A servo motor's angle sensor is turned to its zero and then has to stay there. Three of these parts, spaced round it, clamp it.

- Sensor: 36.83 mm outside, with a groove 2.35 mm wide and 34.3 mm across at its root. The groove's front flank, which takes the force, lies 0.65 mm above the face of the housing.
- One M3 screw for each, 22.3 mm from the sensor's axis, in a 7 mm boss on that face, tightened to 0.5 N m.
- The sensor must turn freely while the screws are loose.
- The pull must go into the sensor, not just into the housing.
- Inside a closed, warm cover; 6,000 a year.

I make it round, so that it works at any angle and comes complete off a lathe: free-cutting steel bar, zinc plated. A bent clip would need a tool and would have to be lined up.

A 10 mm disc, 1.5 mm thick, enters the groove. It overlaps the flank by 1.1 mm and stops 0.15 mm short of the groove's root, so the sensor can turn.

Under the disc is a 7 mm foot, only 0.45 mm high where the gap is 0.65 mm. When the screw is tightened the cleat tips until its heel meets the boss, and the sensor's flank takes the other end. A foot of the full height would sit flat and clamp nothing.

At 0.5 N m the screw pulls about 830 N. The tipped disc bears on the flank's outer edge. With arms of 3.5 mm to the heel and 3.9 mm to that edge, some 390 N reaches the sensor from each cleat. The 3.4 mm hole gives the screw room to tip.

CAD program (FreeCAD, mm):

```python
"""Resolver cleat, built upside down: z = 0 is the face under the screw's head, and the foot points up."""

import FreeCAD as App
import Part
from FreeCAD import Vector

REAR_L = 29
EDGE_BREAK = 0.3
CLEARANCE = {3: 3.4, 4: 4.5}
RESOLVER_L = 16
RESOLVER_RIM = 2
RESOLVER_GROOVE_W = 2.35
RESOLVER_FLANK = RESOLVER_L - RESOLVER_RIM - RESOLVER_GROOVE_W  # the cleats bear here
CLEAT_D = 10
CLEAT_T = 1.5
CLEAT_FOOT_D = 7
CLEAT_SQUEEZE = 0.2  # the foot stands off until its heel tips down, so the screw's pull (0.5 N m) goes to the resolver
RESOLVER_AT = 18
CLEAT_FOOT_H = RESOLVER_AT + RESOLVER_FLANK - REAR_L - CLEAT_SQUEEZE


def half_section(*points):
    """A face to revolve about z, from (diameter, z) points."""
    corners = [Vector(d / 2, 0, z) for d, z in points]
    return Part.Face(Part.makePolygon(corners + corners[:1]))


top, hole = CLEAT_FOOT_H + CLEAT_T, CLEARANCE[3]
cleat = half_section((hole, 0), (CLEAT_D - 2 * EDGE_BREAK, 0), (CLEAT_D, EDGE_BREAK), (CLEAT_D, CLEAT_T), (CLEAT_FOOT_D, CLEAT_T),
                     (CLEAT_FOOT_D, top), (hole, top)).revolve(Vector(0, 0, 0), Vector(0, 0, 1), 360)

result = cleat
Part.show(result)
```
